Under the tail of a delivery robot, two copper pads meet the sprung contacts of a charging dock, which slide in along the direction of travel. This part holds and insulates the pads at 29 V and 15 A. It hangs from a steel floor plate whose underside is 100 mm above the floor, and the pads' faces should be about 32 mm above the floor. The plate has four M5 threads for it, 114 mm apart across the robot and 60 mm along it. Each pad is 36 × 60 × 4.8 mm, long side along the travel, centred 23 mm from the robot's middle line. Each has two M4 holes, 42 mm apart along the travel and 9 mm outward of the pad's middle, and an M5 terminal between them, for a ring lug that must clamp on the nickel-plated copper itself. Sixty are built a year.

The pads' faces hang 68 mm below the plate, so I make a channel: a 10 mm floor, 5 mm side walls and 10 mm thick ears with four holes for M5 screws. It is 88 mm long and 132 mm over the ears.

Each pad lies in a recess 4 mm deep and stands 0.8 mm proud, so the dock touches copper and not plastic. Between the recesses 9.4 mm of nylon remains. Both ends of the underside have a ramp, 12 mm long and 6 mm high, which eases the sprung contacts on and off. But the ramps lead only to the nylon's underside, and pads with square ends would meet the contacts as a step of 0.8 mm. So I ask the pads' designer for a bevel 1 mm high and 2 mm long at both ends of each pad, which is as steep as the ramps. With the pad 0.8 mm proud, the bevel starts 0.2 mm inside the recess, so no square edge stands in the contacts' way.

Nylon creeps, and a terminal clamped through it would loosen and heat. So a slot through the floor lets each lug lie directly on its pad. Printing from PA12 powder makes channel, recesses and slots in one piece; a mould wouldn't pay at 60 a year.

The model, in CadQuery:

```python
"""Charge block. A channel that hangs under the floor plate, with a ramp at each end.
The origin lies on the floor under the robot's drive axle, 288 ahead of the block's middle; +y points to the tail."""

import cadquery as cq

CLEAR = {3: 3.4, 4: 4.5, 5: 5.5, 6: 6.6, 8: 9, 10: 11, 12: 13}  # ISO 273 clearance holes
FLOOR_Z = 100
CHARGE_Y, CHARGE_Z, CHARGE_W, CHARGE_L, CHARGE_T, CHARGE_EAR = 288, 33, 96, 88, 10, 10  # under the tail: the robot backs over the dock's sprung contacts
CHARGE_FEET = [(x, CHARGE_Y + y) for x in (-57, 57) for y in (-30, 30)]
CHARGE_PAD, CHARGE_PAD_X, CHARGE_SINK, PAD_SCREWS, PAD_TERMINAL, LUG_L = (36, 60), 23, 4, [(9, -21), (9, 21)], (9, 0), 12
DOWN = (0, 0, -1)
SIDES = (-1, 1)

CHARGE_PADS = [cq.Plane((s * CHARGE_PAD_X, CHARGE_Y, CHARGE_Z + CHARGE_SINK), (s, 0, 0), DOWN) for s in SIDES]

x, ear = CHARGE_W / 2, CHARGE_FEET[-1][0] + 9
half = [(x, CHARGE_Z), (x, FLOOR_Z - CHARGE_EAR), (ear, FLOOR_Z - CHARGE_EAR), (ear, FLOOR_Z), (x - 5, FLOOR_Z), (x - 5, CHARGE_Z + CHARGE_T)]
inner_corners = [half[1], half[5]]

piece = (
    cq.Workplane("XZ", origin=(0, CHARGE_Y, 0))
    .polyline(half + [(-u, v) for u, v in half[::-1]])
    .close()
    .extrude(CHARGE_L / 2, both=True)
    .edges("|Y")
    .filter(lambda e: any(abs(abs(e.Center().x) - u) < 0.01 and abs(e.Center().z - v) < 0.01 for u, v in inner_corners))
    .fillet(2)
)

for e in SIDES:
    end = CHARGE_Y + e * CHARGE_L / 2
    ramp = (
        cq.Workplane("YZ")
        .polyline([(end - 12 * e, CHARGE_Z), (end, CHARGE_Z), (end, CHARGE_Z + 6)])
        .close()
        .extrude(x, both=True)
    )
    piece = piece.cut(ramp)

for face in CHARGE_PADS:
    pocket = cq.Workplane(face).rect(CHARGE_PAD[0] + 0.6, CHARGE_PAD[1] + 0.6).extrude(CHARGE_SINK).edges("|Z").fillet(3)
    screws = cq.Workplane(face).pushPoints(PAD_SCREWS).circle(CLEAR[4] / 2).extrude(-CHARGE_T)
    # the lug lies on the pad itself, so no plastic is in the joint
    lug = cq.Workplane(face).center(PAD_TERMINAL[0] - LUG_L / 2, 0).slot2D(LUG_L + 15, 15).extrude(-CHARGE_T)
    piece = piece.cut(pocket).cut(screws).cut(lug)

feet = (
    cq.Workplane("XY", origin=(0, 0, FLOOR_Z - CHARGE_EAR))
    .pushPoints(CHARGE_FEET)
    .circle(CLEAR[5] / 2)
    .extrude(CHARGE_EAR)
)

result = piece.cut(feet)
```
